A crank in the spring box of an arm support turns between two ball bearings. At one end its aluminium web needs a stub axle.

- The web is 4 mm thick and has an 8 mm reamed hole on the crank's axis.
- The bearing is fixed in a plate: 8 mm bore, inner ring 11.5 mm across, 6 mm wide. Its face lies 0.8 mm from the web.
- The other bearing locates the crank lengthwise. This end must slide in its bearing and keep 0.2 mm of end float.
- The web may touch the inner ring only through this part, never the outer ring.
- Radial load up to 450 N, rocking motion, light grease.
- Behind the web, the springs' bracket passes close by: nothing may stand out there.
- 2,000 a year.

One end must sit fast and the other slide, so this is a small stepped pin, turned from C45. The bearing's own ring does the rolling, and the journal needs no hardening.

The fast end is 8.04 mm across and 4 mm long. It is pressed into the web's 8 mm hole and ends flush with the far face. The sliding end is 7.99 mm across and 6 mm long, like the bearing.

Between them is a collar 0.6 mm thick. Of the 0.8 mm between web and bearing it leaves the 0.2 mm of float. Its diameter is 11.5 mm, that of the inner ring, so it can't rub on the outer one.

Bending is small: 450 N acts 3.8 mm from the web, which gives 1.7 N m and about 34 MPa. Chamfers at both ends help with pressing in and with closing the plate over the journal.

The model, in FreeCAD:

```python
"""Crank journal."""

import FreeCAD as App
import Part
from FreeCAD import Vector

SLIP = 0.01
FLOAT = 0.2
WALL = 1.5
ARM_FACE = -51.5
SPRING_Z = -31.5
PLATE_T, CHASSIS_Z, BRIDGE_Z = 4, ARM_FACE + WALL, -21
POST_Z = CHASSIS_Z + PLATE_T
CRANK_BEARING = (8, 11.5, 19, 22, 6)
BEARING_FLANGE_T = 1.5
NEEDLE = (8, 12, 8)
RACE_L = NEEDLE[2] + 2 * FLOAT
WEB_Z = SPRING_Z + RACE_L / 2
WEB_T = 4


def turned(profile):
    """The half section of a round piece from (radius, z) points, for revolve about Z."""
    points = [Vector(r, 0, z) for r, z in profile]
    return Part.Face(Part.makePolygon(points + points[:1]))


MAIN_BEARING_Z = (POST_Z + BEARING_FLANGE_T, BRIDGE_Z - BEARING_FLANGE_T)  # the faces that the crank's two bearings turn toward each other


def journal_profile(d, t, high, fit):
    """A pin of diameter d from z = 0 to t; below it, a shoulder and the journal for a crank bearing, larger than its bore by fit."""
    r, shoulder, end = (CRANK_BEARING[0] + fit) / 2, CRANK_BEARING[1] / 2, -high - CRANK_BEARING[4]
    return [(0, end), (r - 0.4, end), (r, end + 0.4), (r, -high), (shoulder, -high), (shoulder, 0), (d / 2, 0), (d / 2, t - 0.3), (d / 2 - 0.3, t), (0, t)]


def crank_journal_profile():
    """It slides in the bearing in the plate, and keeps the end float there."""
    return journal_profile(CRANK_BEARING[0] + 0.04, WEB_T, MAIN_BEARING_Z[1] - FLOAT - WEB_Z - WEB_T, -SLIP)


result = turned(crank_journal_profile()).revolve(Vector(0, 0, 0), Vector(0, 0, 1), 360)
Part.show(result)
```
